300,000 a year are needed of this joint piece, which links one ring of a bending toy arm to the next. Two forks from the ring below and two from the ring above, a quarter turn apart, click over it at four points. From the joint's centre, the forks' inner faces are 7.8 mm out and they are 4.2 mm thick, with slots for 4 mm pins. The pin bears on the inner 2.4 mm of each fork. The joint swings up to 19.5° each way about both axes. Cords squeeze it along the arm with up to 80 N. Two 0.8 mm cords pass through its centre, and in the arm's last joint one leaves at 65 to 70° to the axis while the joint is straight, and at up to about 90° when it swings toward that cord. The rings' hubs leave 7 mm free above and below the centre.

Pins that turn under load in ABS forks call for acetal, and the same choice suits the cords that slide through the middle.

Each pair of pins shares 80 N, so a pin carries 40 N about 1.4 mm from its root. A 4 mm pin sees 40 × 1.4 / 6.3 = 9 MPa, which is low. The pins run out to 12.4 mm, just past the forks, and shoulders at 7.6 mm leave 0.2 mm of play against them.

The body is a 14.2 mm square, hollowed from both faces to a 2.8 mm web, so that it cools evenly. In the middle a boss 4.5 mm long gives the cords a hole 1.8 mm wide at its waist, enough for two side by side. That length allows a wall radius of about 2.4 mm through 75°, which covers the steep exit at the last joint; in a boss of 4.2 mm the wall would end at about 65°, and the cord would bend on over a sharp rim. At 70° the cord leaves the wall 2.2 mm above the centre and rises to 2.2 + 3.4 × 0.36 = 3.4 mm at the shoulder, where a square edge would stand at 3.3 mm. So when the joint swings toward it, the cord would bend over that edge, by up to about 18°, and chafe as it slides. The shoulders' upper and lower faces are therefore crowned across their 1.9 mm width to a radius of 2.4 mm, the least that the cords' hole may have too, on either side of a flat 0.1 mm wide. That lowers their long edges by 0.9² / (2 × 2.4) = 0.2 mm and slopes the faces there by 22°, more than the cord's 18°, so it lies on the crown and not on an edge. The crown holds the cord up, so that it leaves the hole at no more than about 74°, still on the rounded wall.

It parts through the pins' axes, so a two-part mould is enough.

CAD program (CadQuery, mm):

```python
"""Upper cross."""

import math
import cadquery as cq

DRAFT = 1
PLAY = 0.2
TWIN_HOLE = 1.8
EDGE_R = 2.4
PIN_D = 4
FORK_IN = 7.8
FORK_T = 4.2


def sin(angle):
    return math.sin(math.radians(angle))


def cos(angle):
    return math.cos(math.radians(angle))


def rect(width, depth, radius):
    return cq.Sketch().rect(width, depth).vertices().fillet(radius)


def slab(outline, height, y=0):
    """A pad that is widest at the parting, z = 0."""
    upper = cq.Workplane("XY", origin=(0, y, 0)).placeSketch(outline).extrude(height, taper=DRAFT)
    return upper.union(upper.mirror("XY"))


def peg(root, tip, d):
    """A round pin with a lead-in."""
    return (
        cq.Workplane("XY")
        .polyline([(root, 0), (root, d / 2), (tip - 0.4, d / 2), (tip, d / 2 - 0.3), (tip, 0)])
        .close()
        .revolve(360, (0, 0, 0), (1, 0, 0))
    )


def eyelet(z, d, turn):
    """A cord hole whose wall is rounded from its waist out to both faces, through this angle."""
    start = 2
    radius = z / (sin(turn) - sin(start))
    (x0, z0), (x1, z1), (x2, z2) = [
        (d / 2 + radius * (cos(start) - cos(a)), radius * (sin(a) - sin(start)))
        for a in (start, (start + turn) / 2, turn)
    ]
    return (
        cq.Workplane("XZ")
        .moveTo(0, -z)
        .lineTo(x2, -z2)
        .threePointArc((x1, -z1), (x0, z0))
        .threePointArc((x1, z1), (x2, z2))
        .lineTo(0, z)
        .close()
        .revolve(360, (0, 0, 0), (0, 1, 0))
    )


half = FORK_IN - 0.7
mid, reach = half - 0.5, EDGE_R + 0.05  # the middle of a shoulder's width, and half the width of the round-cornered bar that crowns it

body = slab(rect(2 * half, 2 * half, 4), 2.9)
pocket = (
    cq.Workplane("XY", origin=(0, 0, 2.9))
    .placeSketch(rect(2 * (half - 1.7), 2 * (half - 1.7), 2.4))
    .extrude(-1.5, taper=DRAFT)
)
body = body.cut(pocket).cut(pocket.mirror("XY"))

# crowned, as a cord slides over it in the last joint
bar = cq.Workplane("XY").box(8, 2 * reach, 6.6).edges("|X").fillet(EDGE_R).translate((0, mid, 0))
inner, outer = half - 1.5, FORK_IN - PLAY
shoulder = slab(rect(6.8, outer - inner, 0.5), 3.5, (inner + outer) / 2).intersect(bar)
pin = peg(FORK_IN - 1, FORK_IN + FORK_T + 0.4, PIN_D)
for angle in (0, 90, 180, 270):
    body = body.union(shoulder.rotate((0, 0, 0), (0, 0, 1), angle))
    body = body.union(pin.rotate((0, 0, 0), (0, 0, 1), angle))

hub = (
    cq.Workplane("XZ")
    .polyline([(0, 2.25), (2.9, 2.25), (3.4, 0), (2.9, -2.25), (0, -2.25)])
    .close()
    .revolve(360, (0, 0, 0), (0, 1, 0))
)
body = body.union(hub).cut(eyelet(2.25, TWIN_HOLE, 75))

result = body
```
